Design a folding saw for a pocket tool's handle, to cut branches up to 15 mm.

Datum: its pivot, x to the tip, y toward the handle's lock; tool shut.
- Barrel 5.9 mm; washers on both sides leave a 2.0 mm layer.
- A sprung lock bar stays at x = 0 on the +y side. Its nose is 2.2 mm wide, 5.6 mm from the pivot, widening 4 degrees a side; it can lift 2.5 mm. It must hold the saw shut, yet let a fingernail open it. After 180 degrees it must lock and stop it.
- A rest for the shut saw lies at (18.8, 4.45).
- The handle's wall covers the -z face. Between x = 16 and 38 it leaves bare the strip below y = -5.3, where the nail reaches.
- Room: 78 mm from the pivot, and 9.1 mm on the -y side, but for what stands in the saw's layer: the wall's rivet heads, 3.5 mm across and 0.7 mm into the layer, at (38.6, 8.4), (63.8, 5) and (70.6, 3), and the lock lever's hub, 4.4 mm across, at (12.3, 7).

Hold 50 N at the tip, pushing it shut. Wet wood, sap and rain. 200,000 a year.

A blade as thick as its cut would jam. The teeth are therefore pointed from each side in turn, in two rows that cut a 2 mm kerf, and the blade is ground thinner toward its back, to 0.7 to 0.9 mm.

Thirteen teeth at 2.5 mm pitch leave about 15 mm of stroke in a 15 mm branch. Their steep faces look toward the handle, so the saw cuts on the pull and a thin blade stays straight.

The tang does the locking:
- A hollow with a 45 degree ramp lets the bar press the saw shut, and lets a nail lift it out.
- The round then raises the bar until it drops into a tapered notch.
- A shoulder 8.8 mm from the pivot stops the swing, even with the bar lifted.

A nail nick, 0.5 mm deep, lies at x = 24. The tip is forked.

It is blanked from 2 mm stainless 420, with the nick coined. It is hardened to 52 HRC before grinding, so the heat can't spoil the points.

The model, in CadQuery:

```python
"""Saw."""

import cadquery as cq
from math import radians, sin, sqrt, tan

LINER_T = 1.2
WASHER_T = 0.5
OUTER_T = 2  # the saw's thickness
SPAN = 85  # from the pivot at the handle's other end to the saw's
BORE = 6
TABS = (61.2, 68.2)
TAB_Y = 5
BEND_R = 1.5 * LINER_T
TAB_BEND_Y = TAB_Y - BEND_R
BAR_Y = 5.6
BAR_TOP = 10.2
BAR_NOSE = 2.2
BAR_TAPER = 4
WEDGE_ROOM = 0.4
TANG_R, SPINE, TOOL_TOP = 7.2, -7.8, 4.2  # the tang's round is a cam, which rises to the spine at the notch
TANG_CENTRE = (0, SPINE + TANG_R)
SHOULDER_Y = -8.8  # the open stop, which meets the bar even when it is lifted
KICK_X = SPAN - TABS[1] + 2  # the shut saw's kick rests in the bend of a tab inside the handle
KICK_Y = TAB_BEND_Y + sqrt(BEND_R**2 - (BEND_R - WASHER_T)**2)
NICK_L, NICK_DEPTH, NICK_R = 11.5, 0.5, 0.75
NICK_SWING = (NICK_L**2 / 4 + NICK_DEPTH**2) / (2 * NICK_DEPTH)
RUN_OUT = 0.5
SAW_TEETH, SAW_X, SAW_PITCH, SAW_ROOT, SAW_TIP = 13, 32.5, 2.5, 1.2, 3
SAW_POINT, SAW_FLEAM = 0.1, 55  # the teeth are ground from each side in turn, to two rows of points
SAW_BEVELS = [([(SAW_X + (k + 1) * SAW_PITCH - 2 * RUN_OUT, SAW_TIP), (SAW_X + k * SAW_PITCH, SAW_TIP)], (-1)**k * (SAW_POINT - OUTER_T / 2), (-1)**k * SAW_FLEAM)
              for k in range(SAW_TEETH)]
SAW_RELIEF = [([(SAW_X, SPINE), (70, SPINE)], way * 0.28, way * 4) for way in (1, -1)]  # the blade thins from the points to the back
SAW_NICK = (24, -6.1)


def rounded(corners):
    """An outline through corners (x, y), or (x, y, radius) where they are round."""
    points, arcs = [cq.Vector(*c[:2]) for c in corners], []
    for k, corner in enumerate(corners):
        back, ahead = ((points[i % len(points)] - points[k]).normalized() for i in (k - 1, k + 1))
        half = back.getAngle(ahead) / 2
        steps = (back * (1 / tan(half)), (back + ahead) * ((1 - sin(half)) / sin(2 * half)), ahead * (1 / tan(half)))
        arcs.append([points[k] + step * sum(corner[2:]) for step in steps])
    outline = cq.Workplane("XY").moveTo(arcs[-1][2].x, arcs[-1][2].y)
    for corner, (start, middle, end) in zip(corners, arcs):
        outline = outline.lineTo(start.x, start.y)
        if corner[2:]:
            outline = outline.threePointArc((middle.x, middle.y), (end.x, end.y))
    return outline.close()


def wedge():
    """The room of the lock bar's tapered nose."""
    half, slope = BAR_NOSE / 2, tan(radians(BAR_TAPER))
    low, high = half - WEDGE_ROOM * slope, half + (BAR_TOP - BAR_Y) * slope
    return rounded([(-low, BAR_Y - WEDGE_ROOM, 0.3), (low, BAR_Y - WEDGE_ROOM, 0.3), (high, BAR_TOP), (-high, BAR_TOP)])


def tool_blank(blade):
    """The common tang and a blade. The lock bar presses the shut tool home by a 45 degree ramp, and wedges in the notch when it is open."""
    kick = [(KICK_X + 2.1, TOOL_TOP, 0.5), (KICK_X + 1.3, KICK_Y, 0.6), (KICK_X - 1.3, KICK_Y, 1), (KICK_X - 3, TOOL_TOP, 1), (8, TOOL_TOP, 3)]
    side, floor = BAR_NOSE / 2, BAR_Y - WEDGE_ROOM
    outline = rounded([(0, SHOULDER_Y), (4, SHOULDER_Y, 1), (7, SPINE, 3), *blade, *kick, (2, 6.2)])
    ramp = (
        cq.Workplane("XY")
        .polyline([(WEDGE_ROOM - side, floor), (WEDGE_ROOM + side, floor), (WEDGE_ROOM + side, BAR_Y + 2), (-side - 2, BAR_Y + 2)])
        .close()
        .extrude(OUTER_T, both=True)
    )
    notch = wedge().extrude(OUTER_T, both=True).rotate((0, 0, 0), (0, 0, 1), 180)
    bore = cq.Workplane("XY").circle(BORE / 2).extrude(OUTER_T, both=True)
    return (
        cq.Workplane("XY")
        .moveTo(*TANG_CENTRE)
        .circle(TANG_R)
        .extrude(OUTER_T / 2, both=True)
        .union(outline.extrude(OUTER_T / 2, both=True))
        .cut(ramp)
        .cut(notch)
        .cut(bore)
    )


def bevel(start, end, z, angle, width):
    """What the wheel takes off: left of the edge, rising from z at the angle (falling, if it is negative)."""
    way, rise = (1 if angle > 0 else -1), width * tan(radians(angle))
    start, end = cq.Vector(*start), cq.Vector(*end)
    along = (end - start).normalized()
    plane = cq.Plane(origin=start - along * RUN_OUT, xDir=cq.Vector(0, 0, 1).cross(along), normal=along)
    return (
        cq.Workplane(plane)
        .polyline([(-1, z), (0, z), (width, z + rise), (width, z + rise + way), (-1, z + rise + way)])
        .close()
        .extrude((end - start).Length + 2 * RUN_OUT)
    )


def nail_nick(x, y, side):
    """A groove that runs out at both ends, in the face that is toward the nearer wall: the upper (1) or the lower (-1)."""
    floor = OUTER_T / 2 - NICK_DEPTH
    swing_z = side * (floor + NICK_SWING)
    return (
        cq.Workplane("YZ", origin=(x, 0, 0))
        .moveTo(y, side * (floor + NICK_R))
        .circle(NICK_R)
        .revolve(360, (y, swing_z, 0), (y + 1, swing_z, 0))
    )


def saw_blank():
    """Teeth that cut on the pull, a round notch behind them, and a forked point for fish hooks."""
    teeth = [p for k in range(SAW_TEETH) for p in ((SAW_X + k * SAW_PITCH, SAW_TIP), (SAW_X + (k + 0.8) * SAW_PITCH, SAW_ROOT, 0.4))]
    fork = [(67, -5.4, 0.5), (67, -4.3, 0.3), (63.3, -2.8, 1.2), (67, -1.3, 0.3), (67, 0, 0.5)]
    return tool_blank([(11, SPINE, 20), *fork, *teeth[::-1], (31.4, 0.6, 0.9), (29.5, TOOL_TOP, 0.6)])


saw = saw_blank().cut(nail_nick(*SAW_NICK, -1))
for cuts, width in ((SAW_RELIEF, 12), (SAW_BEVELS, 2)):
    for edge, z, angle in cuts:
        saw = saw.cut(bevel(*edge, z, angle, width))

result = saw
```
